Wanted: a rib that stiffens the welded joint between a console's post and its end plates.

- The post is a 115 mm square tube with a 4 mm wall. One rib stands on the middle of each side, at the foot and at the top.
- The foot plate is 350 mm square and the top plate 345 mm, so 115 mm of plate is free beside the post at the narrower end.
- A fillet weld of about 5 mm already runs round the post where it meets each plate.
- Worst load: 463 N m of bending at the foot, from people leaning on the console. Assume that two opposite ribs take it all.
- The ribs are in reach of shoes and hands.
- 480 a year.

A triangle cut from S235 plate does this with two welds. It runs 105 mm along the plate and 120 mm up the post, so it ends 10 mm inside the edge of the smaller plate and leaves room for the weld round its toe.

The inner corner is cut off by 8 mm at 45°, which lets the rib pass over the post's own weld. Toe and tip are blunted to 5 mm, because a sharp point would melt away under the torch.

Opposite ribs work as a couple: 463 N m / 0.227 m = 2 kN, acting about 56 mm from the post. On a root of 112 x 12 mm that gives 5 MPa. The 12 mm thickness is thus generous, and mainly gives the welder a solid edge. One shape serves both ends. The pieces are tumbled after cutting to take off the sharp edges.

CAD program (FreeCAD, mm):

```python
"""Pedestal gusset."""

import FreeCAD as App
import Part
from FreeCAD import Vector


def gusset(foot, high, toe, tip, cope):
    return [(cope, 0), (foot, 0), (foot, toe), (tip, high), (0, high), (0, cope)]


def cut_plate(corners, thick):
    points = [Vector(x, y, 0) for x, y in corners]
    outline = Part.makePolygon(points + points[:1])
    return Part.Face(outline).extrude(Vector(0, 0, thick))


result = cut_plate(gusset(105, 120, 5, 5, 8), 12)
Part.show(result)
```
